- In a drone's camera head the servo rides inside and turns itself about its own shaft. This part ties that shaft to the fixed yoke.
- All positions along the tilt axis, from the aircraft's centre:
  - servo case ends at 8.6 mm
  - shaft, 2.8 mm diameter with a flat 1.0 mm from its centre, ends at 12.9 mm
  - the head's wall, 10.1 to 11.2 mm, turns round this part in a 5.2 mm bore
  - the yoke's wall starts at 11.9 mm and clamps a 4.5 mm square from above and below; free room behind it to 13.6 mm
- Torque up to 15 N·mm; 90° of travel, dry, no grease.
- 50,000 a year.

One end must be a bearing and the other a key. The inner length, 9.2 to 11.85 mm, is a 5.0 mm round on which the head turns with 0.2 mm of play. The outer length, to 13.5 mm, is a 4.5 mm square with 0.5 mm corners that the yoke clamps. It starts 0.6 mm clear of the servo case, so nothing rubs there.

The bore matches the shaft and its flat right through. The shaft engages over 3.7 mm. If only half of the flat presses, 15 N·mm gives about 13 MPa at its edge, which acetal carries easily. The thinnest wall, between shaft and square, is 0.85 mm.

Acetal also runs dry against the head's ABS wall. The hub is injection moulded and drawn along its bore. The mould parts where round meets square, so no parting line crosses the bearing surface.

CAD program (build123d, mm):

```python
"""Servo hub."""

import math
from build123d import *

CHEEK_X = (11.9, 18.4)
PIVOT_D = 5.0
HUB_FLATS = 4.5
SERVO_X = (-4.2, 8.6)
SPLINE_D = 2.8


def tan(degrees):
    return math.tan(math.radians(degrees))


def rectangle(x0, x1, y0, y1, r=0):
    return [(x0, y0, r), (x1, y0, r), (x1, y1, r), (x0, y1, r)]


def outline(corners, z=0.0, inset=0.0):
    """A closed wire at height z through corners (x, y, radius), moved inward by inset."""
    points = [Vector(c[0], c[1], z) for c in corners]
    count = len(points)
    sense = math.copysign(1, sum(points[i - 1].cross(points[i]).Z for i in range(count)))
    ends = []
    for i, (point, corner) in enumerate(zip(points, corners)):
        a, b = (point - points[i - 1]).normalized(), (points[(i + 1) % count] - point).normalized()
        bend = math.atan2(a.cross(b).Z, a.dot(b))
        point += Vector(-a.Y - b.Y, a.X + b.X) * (sense * inset / (1 + a.dot(b)))
        if len(corner) > 2 and corner[2]:
            r = max(corner[2] - inset * math.copysign(1, bend * sense), 0.2)
            back = r * math.tan(abs(bend) / 2)
            ends.append((point - a * back, point + (b - a).normalized() * (r / math.cos(bend / 2) - r), point + b * back))
        else:
            ends.append((point,))
    edges = []
    for here, after in zip(ends, ends[1:] + ends[:1]):
        if len(here) == 3:
            edges.append(Edge.make_three_point_arc(*here))
        edges.append(Edge.make_line(here[-1], after[0]))
    return Wire(edges)


def tiers(corners, *levels):
    """A straight-sided loft of one outline through levels (z, inset)."""
    return Solid.make_loft([outline(corners, z, inset) for z, inset in levels], ruled=True)


def prism(corners, z0, z1, draft=0.0, inset=0.0):
    """The outline at z0, drawn to z1 and narrowing by draft."""
    if draft:
        return tiers(corners, (z0, inset), (z1, inset + abs(z1 - z0) * tan(draft)))
    return Solid.extrude(Face(outline(corners, z0, inset)), (0, 0, z1 - z0))


def block(x0, x1, y0, y1, z0, z1, draft=0.0, r=0):
    return prism(rectangle(x0, x1, y0, y1, r), z0, z1, draft)


def across(corners, x0, x1, inset=0.0):
    """A side profile (y, z, radius) drawn from x0 to x1."""
    return Solid.extrude(Face(Plane.YZ * outline(corners, x0, inset)), (x1 - x0, 0, 0))


def axle(x0, x1, y, z, d):
    return Solid.make_cylinder(d / 2, abs(x1 - x0), Plane((min(x0, x1), y, z), x_dir=(0, 1, 0), z_dir=(1, 0, 0)))


def spline_section(play=0.0):
    return axle(0, 20, 0, 0, SPLINE_D + play) - block(-1, 21, SPLINE_D / 2 - 0.4 + play / 2, 3, -3, 3)


half = HUB_FLATS / 2
with BuildPart() as hub:
    add(across(rectangle(-half, half, -half, half, 0.5), CHEEK_X[0] - 0.05, CHEEK_X[0] + 1.6))
    add(axle(SERVO_X[1] + 0.6, CHEEK_X[0] - 0.05, 0, 0, PIVOT_D))
    add(spline_section(), mode=Mode.SUBTRACT)

result = hub.part
```
